This is the handgrip of a quick release pin, held between gloved fingers while the thumb presses a button in its top; it may be 20 mm across, 25 mm high and 12 g. Heights run from its underside, which rests on the 7.94 mm shoulder of the pin's shank and on the face round an 8 H11 hole: an M7 x 0.75 stud rises to 7 mm with its lowest 1.5 mm relieved, a 6 mm spring stands from 7 to 15 mm, and the button's 6.1 mm flange, entering from below, must stop with its top at 16 mm, while its 5.3 mm stem passes on up to a crown at 20.4 mm that is pressed down 2.5 mm. A closed loop of 1 mm rope must swivel round the grip and stay on under a 100 N tug, the stud pulls down with 1.78 kN, and 20,000 a year go outdoors.

A steel grip of this size, about 1.67 cm³, would weigh 13 g and break the limit. In 6061-T6 it weighs 4.5 g. It is turned and tapped from bar, then anodised black against the weather.

The thread, the 6.3 mm spring chamber and the 5.5 mm guide hole narrow upward, so the spring and flange enter from below. The step at 16 mm is the button's outer stop. The 10 mm foot bears on about 27 mm² round the widest hole: 1780/27 = 66 MPa, which the alloy carries.

Fingers close on a 10.2 mm waist and pull on a 17.2 mm rim, with 14 mm clear below it. A groove in the rim, 1.4 mm wide with a 13.5 mm root, takes the rope wholly below the surface.

Pressed, the button's crown sinks 0.3 mm below the 18.2 mm rim, so the top is dished 1 mm deep to let the thumb follow.

The model, in OpenSCAD:

```openscad
// Knob.

$fn = 96;

THREAD_D = 7;  // M7 x 0.75 (ISO 261), inside the knob
THREAD_P = 0.75;
STUD_L = 7;
KNOB_H = 18.2;
BASE_D = 11.5;
FOOT_D = 10;
FOOT_H = 1.1;
WAIST_D = 10.2;
WAIST_Z = 8.1;
WAIST_R = 7;
COVE_Z = 5.5;  // where the waist's curve begins
RIM_D = 17.2;
RIM_H = 4.2;
GROOVE_D = 13.5;
GROOVE_W = 1.4;
RIM_EDGE = 0.15;
CHAMBER_D = 6.3;  // holds the spring, and is the thread's core hole
CHAMBER_H = 16;
TAPPED_L = STUD_L + 2 * THREAD_P;
GUIDE_D = 5.5;
DISH_D = 13;  // room for the thumb
DISH_DEPTH = 1;
RIM_Z = KNOB_H - RIM_H;
GROOVE_Z = KNOB_H - RIM_H / 2;
WAIST_STEPS = 24;

// The point of the knob's waist at height z.
function waist(z) =
    [WAIST_D / 2 + WAIST_R - sqrt(pow(WAIST_R, 2) - pow(z - WAIST_Z, 2)), z];

// The waist's curve, from the cove up to the rim.
function waist_curve() =
    let (
        start = asin((COVE_Z - WAIST_Z) / WAIST_R),
        end = asin((RIM_Z - WAIST_Z) / WAIST_R)
    )
    [for (i = [0:WAIST_STEPS])
        waist(WAIST_Z + WAIST_R * sin(start + (end - start) * i / WAIST_STEPS))];

// The outer side of one half of the rim, between heights z1 and z2,
// with its edges at the rim's full diameter chamfered.
function rim_side(z1, z2) = [
    [rim - RIM_EDGE, z1], [rim, z1 + RIM_EDGE],
    [rim, z2 - RIM_EDGE], [rim - RIM_EDGE, z2],
];

rim = RIM_D / 2;
base = BASE_D / 2;
groove_bottom = GROOVE_Z - GROOVE_W / 2;
groove_top = GROOVE_Z + GROOVE_W / 2;

module knob() {
    rotate_extrude()
        polygon(concat(
            rim_side(RIM_Z, groove_bottom),
            [[GROOVE_D / 2, groove_bottom], [GROOVE_D / 2, groove_top]],
            rim_side(groove_top, KNOB_H),
            [
                [DISH_D / 2, KNOB_H], [GUIDE_D / 2, KNOB_H - DISH_DEPTH],
                [GUIDE_D / 2, CHAMBER_H], [CHAMBER_D / 2, CHAMBER_H], [CHAMBER_D / 2, TAPPED_L],
                [THREAD_D / 2, TAPPED_L], [THREAD_D / 2, 0], [FOOT_D / 2, 0], [base, FOOT_H],
                [base, COVE_Z - (base - waist(COVE_Z)[0])],
            ],
            waist_curve()
        ));
}

knob();
```
